To zero two of its wrist axes, the robot needs a sprung feeler held over a notch in the next, turning link. Please design the holder; 800 a year.

Datum: the notch's axis and the surface of the turning link. The fixed link offers a flat pad 6 mm above that surface, with two M5 threads 80 and 96 mm from the notch's axis. The feeler comes in a bought cartridge with an M8 thread 8 mm long and a 14 mm hexagon. From the cartridge's seat to the feeler's tip is 16 mm. At rest the tip must clear the turning link by 1 to 3 mm.

A push of 20 N at the cartridge may move it by 0.01 mm at most. Dust and hose water reach this place.

This is a short cantilever whose height and stiffness both depend on its thickness. With 12 mm, the cartridge's seat stands 18 mm above the turning link, and the 16 mm feeler clears it by 2 mm.

Counted from the nearer M5 screw, 20 N bends it by 20 × 80³ / (3 × 210,000 × 18 × 12³ / 12) = 0.006 mm. A bar of 8 mm would give 0.021 mm and put the feeler's tip too low.

It is laser-cut from S355 as a plain bar with round ends, 114 by 18 mm. The width just covers the corners of the 14 mm hexagon, which are 16 mm apart. The M8 thread goes right through, and two 5.5 mm holes take the screws. The bar is flat on both sides, so it needs no milling. It is tumbled to take off the sharp edges, then painted against the water.

The screws alone do not place the cartridge over the notch. They have 0.25 mm of play to each side and stand only 16 mm apart, so the cartridge can sit 0.25 + 80 × 0.5 / 16 = 2.75 mm to either side of the notch's axis, and the zero would be wrong by as much. So the bar is set by the feeler itself, and the same play lets it swing. The axis is first brought to zero by measurement. At rest the feeler does not reach the notch, so the gauge is screwed on in place of the cartridge's cap and pushes it 6 mm further. The bar is then swung until the feeler stands deepest in the notch, and only then are the screws tightened. Whenever the bar has been off or has been knocked, this must be done again.

CAD program (build123d, mm):

```python
"""Gauge holder. The origin is on the notch's axis, in the cartridge's seat, 18 above the turning link; the screws lie toward -x."""

import math
from collections import namedtuple
from build123d import *

Holes = namedtuple("Holes", "plane spots d depth kind", defaults=["drill"])  # kind: drill, ream, tap, or port (fine thread)


def gauge_hole(gauge):
    return Holes(gauge, CENTRE, 8, GAUGE_EAR + 2.5, "tap")


CENTRE = [(0, 0)]
PITCH = {3: 0.5, 4: 0.7, 5: 0.8, 6: 1, 8: 1.25, 10: 1.5, 12: 1.75, 16: 2, 20: 2.5, 24: 3}  # ISO 261
CLEAR = {3: 3.4, 4: 4.5, 5: 5.5, 6: 6.6, 8: 9, 10: 11, 12: 13.5, 16: 17.5, 20: 22, 24: 26}  # ISO 273
GAUGE_EAR = 12
GAUGE_SCREWS, GAUGE_WIDE = [(-80, 0), (-96, 0)], 18  # the screws' places from the notch's axis, and the bar's width


def outline(points):
    """A face through corners (u, v) or (u, v, radius)."""
    with BuildSketch(mode=Mode.PRIVATE) as sketch:
        with BuildLine():
            Polyline([p[:2] for p in points], close=True)
        make_face()
        for u, v, radius in (p for p in points if len(p) == 3):
            fillet(sketch.vertices().sort_by_distance((u, v, 0))[0], radius)
    return sketch.face()


def turned(points, plane=Plane.XY, mode=Mode.ADD):
    """Revolves an outline of (diameter, place) or (diameter, place, radius) about the plane's z."""
    face = outline([(p[0] / 2, *p[1:]) for p in points])
    return revolve(plane.location * Plane.XZ.location * face, Axis(plane.origin, plane.z_dir), mode=mode)


def slab(points, start, end, plane=Plane.XY, mode=Mode.ADD, taper=0):
    """Extrudes an outline, or a face, from start to end along the plane's z."""
    face = points if isinstance(points, Face) else outline(points)
    return extrude(plane.offset(start).location * face, abs(end - start), dir=plane.z_dir * math.copysign(1, end - start), taper=taper, mode=mode)


def pitch_of(holes):
    return 1.5 if holes.kind == "port" else PITCH[holes.d]


def drill_size(holes):
    """The drill for these holes, and how deep its full diameter goes."""
    if holes.kind in ("tap", "port"):
        return round(holes.d - pitch_of(holes), 1), holes.depth + 2 * pitch_of(holes)
    return round(holes.d) - 0.25 if holes.kind == "ream" else holes.d, holes.depth


def point_of(d):
    """The length of a 118 degree drill's point."""
    return d / 2 / math.tan(math.radians(59))


def drill(*groups):
    for holes in groups:
        d, depth = drill_size(holes)
        step = [(holes.d, -holes.depth)] * (d < holes.d) + [(d, -holes.depth)] * (depth > holes.depth)
        with BuildPart(mode=Mode.PRIVATE) as tool:
            turned([(0, 1), (holes.d, 1), *step, (d, -depth), (0, -depth - point_of(d))])
        with Locations(holes.plane), Locations(*holes.spots):
            add(tool.part, mode=Mode.SUBTRACT)


def slot(long, wide):
    with BuildSketch(mode=Mode.PRIVATE) as sketch:
        SlotOverall(long, wide)
    return sketch.face()


GAUGE_HOLES = [gauge_hole(Plane.XY), Holes(Plane.XY, GAUGE_SCREWS, CLEAR[5], GAUGE_EAR + 1)]  # the screws' play lets the bar swing 2.75 to each side; it is set by the feeler, then screwed fast

with BuildPart() as holder:
    reach = GAUGE_SCREWS[-1][0]
    slab(slot(GAUGE_WIDE - reach, GAUGE_WIDE), -GAUGE_EAR, 0, Plane((reach / 2, 0, 0)))
    drill(*GAUGE_HOLES)

result = holder.part
```
